- Job: the fixed internal gear of a two-stage planetary reducer, and the middle of its housing.
- Datum: the joint face with the rear cap; heights count towards the output. The front cap's joint face is at 18 mm. Both caps are 45 mm across.
- Rear cap: 41 mm H8 recess, 3.6 mm deep. Scallops in its wall, 4.2 mm in diameter, clear the screws and the rear dowel. On its floor lies a washer, 33.9 × 0.3 mm.
- Front cap: 34.06 mm spigot, 1.5 mm long.
- Planets: two sets of three on an 11 mm radius, from -3.15 to 2.25 mm and from 5.6 to 11.6 mm; 14 teeth, module 0.7, 20°, shift +0.25, roots at 8.4 mm. They enter from the rear.
- Suns have 17 teeth; each stage gives 3.706:1.
- Four M3 screws pass through on a 39 mm circle at 0°. 3 mm dowels stand 3.5 mm out of the caps on that circle, front at 22.5°, rear (from the recess floor) at 202.5°.
- Torque: up to 9 N m. Greased inside, dry room air outside.
- 4,000 a year.

A stage ratio of 3.706 with a 17-tooth sun means 46 ring teeth. Both planet sets have the same teeth, so a single broach cuts one row for both, right through. The blank is turned from heat-treated 42CrMo4 tube and drilled before broaching; blackening protects the outside.

The input planets start below the rear joint, so the teeth run on through a 40.96 mm spigot, 3.5 mm long. The end recesses, 34.1 mm wide, lie outside the 33.95 mm roots, so the broach enters and leaves freely. The front one takes the cap's spigot, the rear one the washer.

The tooth tips stop at 31.2 mm, 0.4 mm clear of the planets' roots. A 0.3 mm chamfer at the rear leads the planets in. The 3.3 mm screw holes leave 0.9 mm to the tooth roots and break out along the spigot. Dowel holes are 3.2 mm, because the spigots do the centring.

The part in build123d (millimetres):

```python
"""Ring gear. Origin in the rear joint face."""

import math
from build123d import *

BODY_D = 45
RING_H = 18
SEAM_CHAMFER = 0.2
LEAD_IN = 0.3  # at the mouths of seats and the ends of spigots
SMALL_LEAD_IN = 0.2  # where the wall is thin or the seat short
SPIGOT_PLAY = 0.04  # comes off both spigots
RECESS_D = 34.1  # H8 in the ring's front end
FRONT_SPIGOT_H = 1.5
FRONT_RECESS_H = FRONT_SPIGOT_H + 0.2
REAR_RECESS_D, REAR_RECESS_H = 41, 3.6  # H8 in the rear cap
REAR_SPIGOT_D = REAR_RECESS_D - SPIGOT_PLAY  # on the ring, whose teeth run on through it
REAR_SPIGOT_H = REAR_RECESS_H - 0.1
WASHER_SEAT_D, WASHER_SEAT_H = 34.1, 0.4  # in the end of the rear spigot
SCREWS = 4
SCREW_CIRCLE = 39
RING_HOLE_D = 3.3
DOWEL_ANGLE = 22.5  # on the screws' circle, one opposite the other
DOWEL_SEAT_H = 5
DOWEL_SLIP_D = 3.2  # drilled in both ends of the ring, as the spigots centre it
MODULE, PRESSURE_ANGLE = 0.7, 20
RING_TEETH = 46
THINNING = 0.05  # off every tooth; the output has 0.9 degrees of backlash
RING_FILLET = 0.15
RING_BORE = 31.2  # tips shortened to clear the planets' roots
RING_PILOT_D = RING_BORE - 0.2  # guides the broach
TOOTH_CHAMFER = 0.4  # from the pilot bore, which leaves 0.3 on the broached teeth: leads the planets in
ON_FLOOR = (Align.CENTER, Align.CENTER, Align.MIN)
HANGING = (Align.CENTER, Align.CENTER, Align.MAX)


def polar(radius, angle):
    return radius * math.cos(math.radians(angle)), radius * math.sin(math.radians(angle))


def circle_of(diameter, count, first=0):
    return [polar(diameter / 2, first + 360 * k / count) for k in range(count)]


SCREW_PLACES = circle_of(SCREW_CIRCLE, SCREWS)
FRONT_DOWEL, REAR_DOWEL = circle_of(SCREW_CIRCLE, 2, DOWEL_ANGLE)


def rims(part, diameter, *heights):
    """The circular edges of that diameter at those heights."""
    return [e for e in part.edges().filter_by(GeomType.CIRCLE) if abs(2 * e.radius - diameter) < 1e-4 and any(abs(e.arc_center.Z - z) < 1e-4 for z in heights)]


def involute_outline(teeth, inner_r, outer_r, shift, thinning, fillet_r, internal=False):
    """Spur teeth with filleted roots and the first tooth on +x; for an internal gear, its opening with a gap on +x."""
    alpha = math.radians(PRESSURE_ANGLE)
    base_r = MODULE * teeth / 2 * math.cos(alpha)
    half_at_base = (math.pi / 2 + 2 * shift * math.tan(alpha) - thinning / MODULE) / teeth + math.tan(alpha) - alpha
    first, last = (math.sqrt(max(r / base_r, 1) ** 2 - 1) for r in (inner_r, outer_r))
    rolls = [math.sqrt(first**2 + (last**2 - first**2) * (k / 5) ** 1.5) for k in range(6)]
    flank = [(base_r * math.hypot(1, t), math.degrees(half_at_base - t + math.atan(t))) for t in rolls]
    foot, head, pitch = flank[0][1], flank[-1][1], 360 / teeth
    with BuildLine() as period:  # one pitch, with both corners of a root inside it
        for at, side in ((0, 1), (0 if internal else pitch, -1)):
            Spline([polar(r, at + side * half) for r, half in flank])
            if inner_r < base_r:
                Line(polar(inner_r, at + side * foot), polar(base_r, at + side * foot))
        ThreePointArc([polar(outer_r, a) for a in (-head, 0, head)])
        ThreePointArc([polar(inner_r, a) for a in (foot, pitch / 2, pitch - foot)])
        root_r = outer_r if internal else inner_r
        fillet([v for v in period.vertices() if abs(math.hypot(v.X, v.Y) - root_r) < 1e-4], fillet_r)
    with BuildSketch() as outline:
        make_face([edge.rotate(Axis.Z, k * pitch) for k in range(teeth) for edge in period.edges()])
    return outline.sketch


def ring_opening():
    return involute_outline(RING_TEETH, RING_BORE / 2, MODULE * (RING_TEETH / 2 + 1.25), 0, -THINNING, RING_FILLET, internal=True)


opening, end = ring_opening(), -REAR_SPIGOT_H
with BuildPart() as ring:
    Cylinder(BODY_D / 2, RING_H, align=ON_FLOOR)
    Cylinder(REAR_SPIGOT_D / 2, REAR_SPIGOT_H, align=HANGING)
    with Locations((0, 0, RING_H)):
        CounterBoreHole(RING_PILOT_D / 2, RECESS_D / 2, FRONT_RECESS_H)
    with Locations((0, 0, end)):
        Cylinder(WASHER_SEAT_D / 2, WASHER_SEAT_H, align=ON_FLOOR, mode=Mode.SUBTRACT)
    chamfer(rims(ring, BODY_D, 0, RING_H), SEAM_CHAMFER)
    chamfer(rims(ring, RECESS_D, RING_H) + rims(ring, REAR_SPIGOT_D, end), LEAD_IN)
    chamfer(rims(ring, RING_PILOT_D, end + WASHER_SEAT_H), TOOTH_CHAMFER)
    with Locations(*SCREW_PLACES):
        Hole(RING_HOLE_D / 2)  # open to the side along the spigot
    chamfer(rims(ring, RING_HOLE_D, RING_H), SMALL_LEAD_IN)
    with Locations(Location((*FRONT_DOWEL, RING_H)), Location((*REAR_DOWEL, end), (180, 0, 0))):
        CounterSinkHole(DOWEL_SLIP_D / 2, DOWEL_SLIP_D / 2 + SMALL_LEAD_IN, DOWEL_SEAT_H, 90)
    extrude(opening, amount=RING_H, both=True, mode=Mode.SUBTRACT)  # one set of teeth for both stages

result = ring.part
```
